- Web of a bracket that ties a welding machine's table to a column behind it, so that wheel and work don't drift apart sideways.
- Datum: the corner where the table's top surface, extended, meets the column's face.
- The table's edge is 65 mm in front of the column.
- Two flanges, 44 mm wide and 6 mm thick, meet one side of the web. One lies on the table from 6 to 150 mm in front of the datum; the other stands against the column from 0 to 215 mm up.
- M8 screws pass through the middle of the flanges' width, 22 mm from the web's side, 80 and 134 mm out and 112 and 198 mm up. Their keys need free access.
- Load: 2.4 kN, push or pull, between column and table.
- Annual quantity: 120.

The web has to be stiff across the 65 mm gap and leave the screws open. A single plate along one edge of the flanges does both, since the space over the flanges stays open for the keys.

It is 12 mm thick and runs the full length of both flanges, 150 mm out and 215 mm up. A straight slope joins them, with 20 mm left at each tip so that the weld doesn't melt a point.

The column's screws lie on average 155 mm above the table. Close to the table, 20 mm up, the load bends the web with 2.4 kN × 135 mm = 0.32 kN m. On a section 150 mm wide that is about 7 MPa. The screws also stand 28 mm beside the middle of the web's thickness, so the load bends it sideways with up to 2.4 kN × 28 mm = 67 N m. At the table's edge, where the web is 147 mm high and 12 mm thick, that is 19 MPa. Even together these are far below the 235 MPa at which S235 yields, so the bracket is stiff rather than highly stressed.

It is cut from S235 plate, welded to its flanges and left bright with a film of oil.

The part in CadQuery (millimetres):

```python
"""Table stay, drawn lying flat: the origin is the datum, x runs toward the column and y up."""

import cadquery as cq

STAY = (150, 215)
STAY_T = 12
shape = [(0, 0), (0, STAY[1]), (-20, STAY[1]), (-STAY[0], 20), (-STAY[0], 0)]

result = cq.Workplane("XY").polyline(shape).close().extrude(STAY_T)
```
